A square piece of a puzzle is left open until a screw beneath it has been driven, and then needs a lid that carries a 12 mm square colour film. From the middle of the finished face, the piece has a 14.8 mm square seat 1.5 mm down, with a 4.9 mm square hollow, its corners rounded at 1.2 mm and its sides straight for 3.2 mm, centred 3.75 mm toward two adjacent sides. Two more hollows of the same outline, too shallow for a plug, are centred 3.75 mm toward one of those sides and 3.15 mm away from the other. At the opposite corner the seat is cut away at a radius of 6.3 mm, and a fixed post passes there 1.8 mm below the face; the piece's sides slide on other layers and mustn't bulge, the lid may be squeezed with 110 N, and 480,000 are needed a year.

The lid has to grip in one small hollow without swelling the thin walls round it. It is ABS from a two-plate mould, with the gate in the underside, where no other layer rubs on it.

The tile is 14.6 mm square, so it stands back 0.1 mm from the sliding sides, and 1.5 mm thick, which leaves 0.3 mm over the post. Its top edges are rounded at 0.7 mm. The film leaves a 1.3 mm border.

The plug is 3 mm long and only 0.02 mm oversize on its flats. The grip comes from four crush ribs, 0.15 mm proud, in the corners, where the hollow is stiffest. They taper at the tip so that they start easily. The plug is hollow to limit sinking, but its wall of 1.1 mm is 73% of the tile's thickness, above the usual 50 to 60%, and may still leave a faint sink mark in the face. The middle of that wall lies under the film all the way round, so the film covers the deepest part of the mark. The outer 0.2 mm of the wall, and up to 0.6 mm at the ribs, lies beyond the film, so a trace may show in the border. The plug stops 0.2 mm short of the straight depth, so a squeeze passes through the tile to the seat.

The part in OpenSCAD (millimetres):

```openscad
// Centre cap.

$fn = 96;

LAYER = 15;
ROUND = 1;
TILE_EDGE = 0.7;
PLAY = 0.2;  // between layers
WALL = 1.2;
LAND = 0.6;
CAP = 1.5;
PLUG = 3;
PLUG_WALL = 1.1;
// interference across a cap's plug, and across its crush ribs
SNUG = 0.02;
PRESS = 0.3;
RIB_R = 0.2;
RIM = LAYER / 2;
SIDE = LAYER - PLAY;
TILE = SIDE - PLAY;  // the caps stand back from the faces that slide
NECK = LAYER - RIM - PLAY;
POCKET = NECK - 2 * WALL;
BESIDE = RIM / 2;  // from the middle of the tile to the middle of the hollow, toward each of two sides

tip = PLAY - CAP - PLUG;
outside = POCKET + SNUG;
inside = POCKET - 2 * PLUG_WALL;
corner = POCKET / 2 - WALL + (WALL + PRESS / 2 - RIB_R) * sqrt(0.5);
eps = 0.01;

// children at the four corners of a square
module corners(across) {
    for (x = [-across / 2, across / 2], y = [-across / 2, across / 2])
        translate([x, y, 0]) children();
}

// a square tile with rounded upright edges and a rounded top rim
module lid() {
    hull()
        corners(TILE - 2 * ROUND)
            rotate_extrude()
                polygon(concat(
                    [[0, -CAP], [ROUND, -CAP]],
                    [for (a = [0 : 360 / $fn : 90])
                        [ROUND - TILE_EDGE + TILE_EDGE * cos(a),
                         -TILE_EDGE + TILE_EDGE * sin(a)]],
                    [[0, 0]]
                ));
}

// a hollow square plug, chamfered around its lower end
module plug() {
    radius = WALL + SNUG / 2;
    hollow_radius = WALL - PLUG_WALL;
    difference() {
        hull()
            corners(outside - 2 * radius) {
                cylinder(h = PLAY, r1 = radius - PLAY, r2 = radius);
                translate([0, 0, PLAY])
                    cylinder(h = PLUG - PLAY + eps, r = radius);
            }
        translate([0, 0, -eps])
            hull()
                corners(inside - 2 * hollow_radius)
                    cylinder(h = PLUG + 3 * eps, r = hollow_radius);
    }
}

module rib() {
    rotate_extrude()
        polygon([[0, tip], [RIB_R, tip + LAND], [RIB_R, -CAP + eps], [0, -CAP + eps]]);
}

union() {
    lid();

    translate([BESIDE, BESIDE, -CAP - PLUG]) plug();

    // tapered crush ribs, where they can't bulge a sliding face
    translate([BESIDE, BESIDE, 0]) corners(2 * corner) rib();
}
```
